The rear end of a model locomotive's boiler needs a wall that looks like the front of a driver's cab. The locomotive is the light shell of a walking robot.

Datum: machine centre line and floor.
- The boiler is a foam tube 520 mm across, axis at 692 mm, open underneath below about 543 mm; its end is glued to the wall.
- The wall stands on a frame tube whose top is at 510 mm.
- Two tinted window discs, 78 mm across, must show beside the boiler.
- Two moving fork tips, 5 mm thick and centred 117 mm either side, swing into the wall's plane up to 552 mm.
- A switch panel 96 mm wide, 17 mm behind the wall, reaches up to 604 mm; its switches' bodies need room through the wall.
- The gears of the walking drive turn 48 mm ahead of the wall, and must stay out of reach.
- Fenders begin 274 mm from the centre line.
- No load beyond handling; it lifts off with the shell. Black, as light as possible. One a year.

With no load to carry, 3 mm black foam sheet is enough. It must not be PVC foam, which gives off toxic, corrosive hydrogen chloride under a laser. One laser cut makes the whole outline and every opening.

The wall is 520 mm wide, flush with the boiler's sides and 14 mm inside the fenders. It rises straight to 985 mm and then curves to 1,068 mm in the middle, which gives the arched roof line of a cab.

The windows sit at 934 mm, 188 mm out. There the edge of each disc clears the boiler by about 7 mm. Their holes are 78.1 mm, so the discs fit snugly.

Three openings run out through the bottom edge, so the wall can be lifted straight up with the shell. The middle one is 90 mm wide and ends at 600 mm. The switch panel overlaps it by 3 mm at each side and 4 mm at the top, but the 17 mm between panel and wall would by itself let a finger in towards the gears. So a strip of black foam, 10 mm thick and 16 mm deep, is glued to the wall's back along the top and both sides of this opening. Its ends stand on the frame tube. It leaves 1 mm to the panel, which is too little for a finger but lets the wall slide past as it is lifted. The other two are 8 mm slots up to 558 mm. They leave the fork tips 1.5 mm on each side and 6 mm above.

The part in build123d (millimetres):

```python
"""Cab front, drawn lying flat: x from the centre line, y the height above the floor, z through the sheet from its back."""

from build123d import *

TUBE = 20
LINK = 5
SKIN_FOAM = 3
UPPER_Z = 480
CROSS_Z = UPPER_Z + TUBE
FRAME_TOP = CROSS_Z + TUBE / 2
INNER_LINK_X = 114.5
FORK_WAY = (8, 558)  # width and top of the slots in the cab front, into which the forks swing
PANEL_WAY = (90, 600)  # width and top of the opening in front of the switch panel
STRIP = (10, 16)  # thickness and depth of the foam strip round that opening; 1 short of the panel
BOILER_R = 260
CAB_EAVE, CAB_TOP, WINDOW, WINDOW_D = 985, 1068, (188, 934), 78


def outline(points, radius=0, mode=Mode.ADD):
    """A polygon with rounded corners, in the open sketch."""
    clockwise = sum(a[0] * b[1] - a[1] * b[0] for a, b in zip(points, [*points[1:], points[0]])) < 0
    with BuildSketch(mode=Mode.PRIVATE) as shape:
        Polygon(*(points[::-1] if clockwise else points), align=None)
        if radius:
            fillet(shape.vertices(), radius)
    add(shape.sketch, mode=mode)


def window(points, radius=5):
    outline(points, radius, Mode.SUBTRACT)


def box_outline(u0, u1, v0, v1):
    return [(u0, v0), (u1, v0), (u1, v1), (u0, v1)]


def holes(points, d):
    with Locations(*points):
        Circle(d / 2, mode=Mode.SUBTRACT)


with BuildPart() as cab:
    with BuildSketch():
        with BuildLine():
            Polyline((-BOILER_R, CAB_EAVE), (-BOILER_R, FRAME_TOP), (BOILER_R, FRAME_TOP), (BOILER_R, CAB_EAVE))
            ThreePointArc((BOILER_R, CAB_EAVE), (0, CAB_TOP), (-BOILER_R, CAB_EAVE))
        make_face()
        holes([(side * WINDOW[0], WINDOW[1]) for side in (-1, 1)], WINDOW_D + 0.1)
        window(box_outline(-PANEL_WAY[0] / 2, PANEL_WAY[0] / 2, FRAME_TOP - 30, PANEL_WAY[1]), 8)  # the switch panel stands behind this
        for side in (-1, 1):
            x = side * (INNER_LINK_X + LINK / 2)
            window(box_outline(x - FORK_WAY[0] / 2, x + FORK_WAY[0] / 2, FRAME_TOP - 30, FORK_WAY[1]), 3)
    extrude(amount=SKIN_FOAM)
    with BuildSketch():  # the strip, glued to the back: it keeps fingers from the gears
        half = PANEL_WAY[0] / 2
        outline(box_outline(-half - STRIP[0], half + STRIP[0], FRAME_TOP, PANEL_WAY[1] + STRIP[0]))
        window(box_outline(-half, half, FRAME_TOP - 30, PANEL_WAY[1]), 0)
    extrude(amount=-STRIP[1])

result = cab.part
```
